Under the casualty's mat on a rescue boat, a removable cover closes the battery bay. It lies in a recess of 641 x 371 mm with 15 mm corners, 7.3 mm deep, in a polyethylene deck. Twenty M4 inserts surround the bay, at x = 0, ±102.8, ±205.7 and ±308.5 mm along the two long sides (y = ±173.5) and at y = 0 and ±86.75 along the short ones (x = ±308.5), all from the recess's centre. Their collars stand 2 mm above its floor and carry the cover, with a sponge seal round them. Screw heads 2.2 mm high must stay below deck level. A 75 kg person lies on it; at 1 m immersion it sees 10 kPa. Soft battery straps lie 6.5 mm below it and clamp bars 9.5 mm. Nearest are the heads of the battery tray's ten screws, in two rows at y = ±148, 1.3 mm below it. The deck grows about 0.13 mm per metre and kelvin more than metal does. Salt water; 300 a year.

The height is tight: 7.3 mm less 2 mm of collar and 2.2 mm of screw head leaves 3.1 mm. So I take the thickest sheet that fits, 3.04 mm, in 5052-H32 aluminium for salt water, laser cut flat.

Held on collars round 617 x 347 mm, with 750 N spread over it, the sheet sags about 3 mm and stays off the straps. At 10 kPa, with nothing to prop it, it would bend by up to 8 mm, enough to touch the soft straps but not the clamp bars, and the stress would be some 75 MPa, which this alloy bears. In fact it comes down on the tray's screw heads first: over them, 25.5 mm inside the long rows of collars, it would sag by nearly a quarter of that, almost 2 mm, and they lie 1.3 mm below. They prop it, so it bends less. Under the person it sags only some 0.7 mm there and stays off them.

The outline is 640 x 370 mm with 15 mm corners. The twenty holes are 5.5 mm for M4 screws, so each screw can shift 0.75 mm. At the corner screws, 354 mm from the centre, that takes up about 16 K of warming; beyond it the plastic has to give.

The part in build123d (millimetres):

```python
"""Hatch."""

from build123d import *

HATCH_L = 640
HATCH_W = 370
HATCH_R = 15
HATCH_T = 3.04
HATCH_RIM = 23
HATCH_HOLE = 5.5
HATCH_SCREWS = [((HATCH_L - HATCH_RIM) * i / 6, (HATCH_W - HATCH_RIM) * j / 4) for i in range(-3, 4) for j in range(-2, 3) if abs(i) == 3 or abs(j) == 2]

with BuildPart() as hatch:
    with BuildSketch():
        RectangleRounded(HATCH_L, HATCH_W, HATCH_R)
    extrude(amount=HATCH_T)
    with Locations(*HATCH_SCREWS):
        Hole(HATCH_HOLE / 2)

result = hatch.part
```
